The flight controller needs a lid against fingers, grit and stray wires. Take the middle of the board's top face as datum.

- Board: 36 mm square, M3 studs at (±15.25, ±15.25), which also hold the lid.
- Four sockets, 6 mm wide and 2.9 mm high, at x = ±5, y = ±15.3. Their plugs come in along y.
- USB plug from the +x side at y = 0; keep 8 x 3 mm free.
- Pin header from x = -12 to -2.6 and y = 1.9 to 12.1, standing 7.6 mm high. Its plugs come in from -x.
- Chips in the middle need 4.5 mm of height and some air.

The next deck is 13.9 mm above the board, and cables cross under it. The lid carries no load beyond its nuts. 1,000 a year.

Thin walls with openings on every side suit a moulding, here in tough polycarbonate. The lid is a 20 x 34 mm hood, 6.5 mm high, with 1.2 mm walls and 5.3 mm of room inside. That leaves 7.4 mm above it for the cables.

Four flat ears reach out to the studs. Between them, slots 24.4 mm long and 1.8 mm high lift the side walls off the board and let air in.

A 17 x 3.4 mm opening at each end clears a pair of sockets, which span 16 mm. The USB plug has one of 9 x 3.4 mm. The header is taller than the hood, so side wall and roof are cut away over it.

All openings start at the underside and lean in by 3 degrees, like the walls. The core can then close them off, and a plain two-plate mould does without slides.

The part in build123d (millimetres):

```python
"""Controller cover. A hood on four ears, open for the sockets, the USB plug and the motor header."""

from build123d import *

CORNERS = {"front left": (1, -1), "front right": (-1, -1), "rear left": (1, 1), "rear right": (-1, 1)}
M3_CLEAR = 3.2
BOARD = 36
BOARD_R = 3
STACK_PITCH = 30.5
STACK_HOLES = [(a * STACK_PITCH / 2, b * STACK_PITCH / 2) for a, b in CORNERS.values()]
COVER_W, COVER_L, COVER_H, COVER_WALL, COVER_R = 20, 34, 6.5, 1.2, 2.5
COVER_DRAFT = 3  # in the openings the core shuts on the cavity at the lean of the walls
COVER_VENT, COVER_PORTS, COVER_USB = (24.4, 1.8), (17, 3.4), (9, 3.4)
PITCH = 2.54
HEADER_X = -12
HEADER_Y = 7
HEADER_PIN_XS = [HEADER_X + 4 + k * PITCH for k in range(3)]


def cover_hood(inset=0):
    """The outside of the controller's cover, or, inset by its wall, the room in it."""
    with BuildPart() as hood:
        with BuildSketch():
            RectangleRounded(COVER_W - 2 * inset, COVER_L - 2 * inset, COVER_R - inset)
        extrude(amount=COVER_H - inset, taper=COVER_DRAFT)
        fillet(hood.edges().group_by(Axis.Z)[-1], 1.5 * COVER_WALL - inset)
    return hood.part


header = (4 * PITCH + 1.5, 2 * COVER_H)
openings = [(Plane.XZ, 0, COVER_PORTS, BOARD), (Plane.YZ, 0, COVER_VENT, BOARD), (Plane.YZ.offset(COVER_W / 2), 0, COVER_USB, 2 * COVER_WALL),
            (Plane.YZ.offset(HEADER_X), HEADER_Y, header, HEADER_PIN_XS[-1] - HEADER_X + 1)]
with BuildPart() as cover:
    with BuildSketch():
        RectangleRounded(BOARD, BOARD, BOARD_R)
        with Locations(*STACK_HOLES):
            Circle(M3_CLEAR / 2, mode=Mode.SUBTRACT)
    extrude(amount=COVER_WALL)
    add(cover_hood())
    flange = cover.faces().filter_by(Plane.XY).sort_by(Axis.Z)[1]
    fillet(flange.inner_wires().sort_by(SortBy.LENGTH)[-1].edges(), COVER_WALL / 3)
    add(cover_hood(COVER_WALL), mode=Mode.SUBTRACT)
    for plane, middle, size, reach in openings:
        with BuildSketch(plane), Locations((middle, 0)):
            Trapezoid(*size, 90 - COVER_DRAFT, align=(Align.CENTER, Align.MIN))
        extrude(amount=reach, both=True, mode=Mode.SUBTRACT)

result = cover.part
```
